- The hand hold of a grill basket, fitted between the two wires of its handle.
- Datum: front end of the hand hold, x backward, in the plane of the wires.
- Wires: 3.2 mm spring-hard stainless. At the rear end of the hand hold they run 29 mm apart between axes when free and may be pressed out to 30 mm. At x = −23 they are overbent by 5° to a waist, which presses them inward at its front end. Further forward they can be spread by hand.
- Behind, they join in a round bend whose inside face is at x = 133.4. A hook 15 mm thick must pass between bend and hand hold.
- A collar with an opening 37 × 12 mm slides on the wires ahead and must stop against this part.
- The table is 9 mm below the wires' axis.
- Loads: 5 N of food 279 mm ahead, plus 300 N·mm from the basket's weight. The collar can pull it forward with 25 N.
- The grid, at 300 °C, ends 194 mm ahead. Outdoors, wet.
- 100,000 a year; no moulding dies, no skilled fitting.

With no moulding dies, wood is the plain choice: it insulates the hand and needs only sawing and milling. The grip is one beech bar, 115 × 34 × 18 mm, grain lengthwise and oiled against wet.

Each long edge has a through groove, 3.4 mm wide for the 3.2 mm wire, with a round bottom. At 3.6 mm deep the groove floors are 34 − 7.2 = 26.8 mm apart. That holds the wires at 30 mm between axes. At the rear end this is 0.5 mm a side wider than they want to be, and at the front end the waist presses them in, so they clamp the wood without screws or glue. The groove walls carry the weight, behind lips 7.3 mm thick at the root.

The 18 mm thickness stops the collar and lets the grip rest level on the table. The length fills a hand and leaves 18.4 mm for the hook. The four corners of its section are rounded to 4 mm.

The clamp depends on the wood's width. In very dry wood it weakens, and a tight collar may draw the grip forward.

The model, in CadQuery:

```python
"""Grip."""

import cadquery as cq

LOOP_WIRE, LEG_SPAN = 3.2, 30
GRIP_LENGTH = 115
GRIP_WIDTH = 34
GRIP_THICK = 18
GRIP_EDGE_R = 4
GROOVE_WIDTH = 3.4  # round-bottomed, and wide enough for a leg to slide in it
GROOVE_DEPTH = (GRIP_WIDTH - LEG_SPAN + LOOP_WIRE) / 2

grooves = (
    cq.Workplane("YZ")
    .rarray(GRIP_WIDTH, 1, 2, 1)
    .slot2D(2 * GROOVE_DEPTH, GROOVE_WIDTH)
    .extrude(GRIP_LENGTH)
)

grip = (
    cq.Workplane("YZ")
    .rect(GRIP_WIDTH, GRIP_THICK)
    .extrude(GRIP_LENGTH)
    .edges("|X")
    .fillet(GRIP_EDGE_R)
    .cut(grooves)
)

result = grip
```
